The wearer of a prosthetic hand changes its grip programme by pressing a soft spot on the back of the hand. This part passes the press to a small switch and keeps sweat and dust out of the opening.
- It lies in a round recess in a plastic cover, 13.4 mm across and about 0.8 mm deep.
- The recess has a 9 mm hole in its floor. The ring of floor that is left is the seat, and the datum.
- The switch's top is 4.0 mm below the seat, on the hole's axis.
- It must not touch the switch at rest, and must work it under a light fingertip.
- It must be found by touch, but not stand more than 1 mm above the cover.
- -5 to 45 °C, skin grease.
- Needed: 300 a year.

One piece of NBR does the work of button, spring and seal. It withstands skin grease and is pressed in a simple two-part mould that parts at the seat plane.

The disc is 13 mm across, so it drops into the recess with 0.2 mm all round. Its 0.9 mm rim rests on the ring outside the 9 mm hole, where it is glued. The middle rises to 1.4 mm over a 7 mm circle, about 0.6 mm above the cover, enough for a finger to find.

A stem reaches 3.5 mm down and stops 0.5 mm short of the switch, so a slack fit or a light touch does not press it. It tapers from 3.4 to 2.8 mm to leave the mould. Between stem and hole edge, 2.8 mm of free rubber bends as the membrane.

The part in CadQuery (millimetres):

```python
"""Programme button. A rubber membrane whose stem stands over the board's switch."""

import cadquery as cq

BOARD_Y = 14.2
BOARD_THICK = 1
BUTTON_D = 13
BUTTON_SEAT = 20.8
SWITCH_HIGH = 1.6


def turned(*points):
    """Revolves a profile of diameters and heights about z."""
    return cq.Workplane("XZ").polyline([(d / 2, z) for d, z in points]).close().revolve(360, (0, 0), (0, 1))


stem = BUTTON_SEAT - BOARD_Y - BOARD_THICK - SWITCH_HIGH - 0.5
button = turned((0, 1.4), (BUTTON_D - 6, 1.4), (BUTTON_D - 4, 0.9), (BUTTON_D - 0.6, 0.9), (BUTTON_D, 0), (3.4, 0), (2.8, -stem), (0, -stem))

result = button
```
